- Job: carry a brake's holding torque, 1.82 N m, from a sliding friction disc to a motor's shaft. The load reverses.
- Datum: a shoulder on the shaft, z = 0, rearward positive. The hub is pushed on from the rear.
- Shaft seat: steel, 15 mm s6, 6.8 mm long, with a 1.5 mm relief groove at the shoulder.
- Disc: its toothed hole has 16 gaps between diameters of 21.2 and 24.2 mm. Its teeth span z = 2.3 to 7.0, and it must slide freely.
- The disc comes on from the rear in a blind joint while the shaft turns slowly.
- A plate with a 16 mm bore stands at z = 7.3 and moves 0.1 mm closer as the brake wears.
- A hard push on the shaft's front end moves the shaft, with the hub, up to 0.5 mm toward that plate.
- Needed: 20,000 a year.

Sixteen outside teeth on a short ring suit pressing and sintering: the die forms them and no cutting follows on the flanks. They run from 21 to 24 mm in diameter, which leaves 0.1 mm to the disc at tips and roots.

The hub is 6.5 mm long. That covers most of the disc's teeth and stays 0.8 mm off the plate, 0.7 mm when worn. If the shaft is then pushed back by its 0.5 mm, 0.2 mm is left.

A key would cut into a ring whose wall is only 3 mm at the tooth roots, so I rely on a press fit. A 15 H7 bore leaves at least 0.01 mm of interference. That gives about 20 MPa on 220 mm², and with friction of 0.12 at 7.5 mm radius it holds about 4 N m, twice the load.

For the blind joint, the teeth's last 0.6 mm at the rear taper on tips and flanks. The upper punch forms this roof. Both ends of the bore have a 0.3 mm chamfer for pressing on.

The part in build123d (millimetres):

```python
"""Brake hub."""

import math
from build123d import *

LEAD_IN = 0.3
HUB_SEAT_D = 15
SPLINE = (16, 21, 24, 2.4, 1.4)  # teeth, root and tip diameter, a tooth's width at root and tip
SPLINE_LEAD_IN = 0.6  # on the teeth's tips and flanks, at the rear
PUNCH_LAND = 0.15
BRAKE_HUB_L = 6.5  # ends 0.8 short of the plate behind it


def polar(radius, angle):
    return radius * math.cos(math.radians(angle)), radius * math.sin(math.radians(angle))


def corner_arc(before, corner, after):
    """Start, middle and end of a corner's arc; a sharp corner is its point alone."""
    point = Vector(corner[:2])
    if len(corner) < 3 or not corner[2]:
        return [point]
    back, on = ((Vector(other[:2]) - point).normalized() for other in (before, after))
    half = math.radians(back.get_angle(on)) / 2
    tangent, rise = corner[2] / math.tan(half), corner[2] / math.sin(half) - corner[2]
    return [point + back * tangent, point + (back + on).normalized() * rise, point + on * tangent]


def outline(corners, plane=Plane.XY):
    """A polygon whose corners (x, y) or (x, y, radius) are sharp or rounded."""
    arcs = [corner_arc(corners[k - 1], corner, corners[(k + 1) % len(corners)]) for k, corner in enumerate(corners)]
    edges = []
    for before, arc in zip([arcs[-1], *arcs], arcs):
        edges.append(Edge.make_line(before[-1], arc[0]))
        if len(arc) > 1:
            edges.append(Edge.make_three_point_arc(*arc))
    face = Face(Wire(edges))
    return plane * (face if face.normal_at().Z > 0 else -face)


def spline_outline(play=0, z=0):
    teeth, root, tip, root_w, tip_w = SPLINE
    flanks = [(root, -root_w - play), (tip, -tip_w - play), (tip, tip_w + play), (root, root_w + play)]
    return outline([(*polar(d / 2 + play, k * 360 / teeth + math.degrees(w / d)), 0.3) for k in range(teeth) for d, w in flanks], Plane.XY.offset(z))


def hub_teeth():
    """The hub as it is pressed: its rear end is roofed, so that the teeth find their gaps."""
    straight = BRAKE_HUB_L - SPLINE_LEAD_IN
    with BuildPart() as teeth:
        extrude(spline_outline(), amount=straight)
        loft([spline_outline(-PUNCH_LAND, straight), spline_outline(-PUNCH_LAND - SPLINE_LEAD_IN, BRAKE_HUB_L)], ruled=True)
    return teeth.part


with BuildPart() as hub:
    add(hub_teeth())
    with Locations((0, 0, BRAKE_HUB_L)):
        Hole(HUB_SEAT_D / 2)
    chamfer(hub.edges().filter_by(GeomType.CIRCLE).filter_by(lambda edge: abs(edge.radius - HUB_SEAT_D / 2) < 0.01), LEAD_IN)

result = hub.part
```
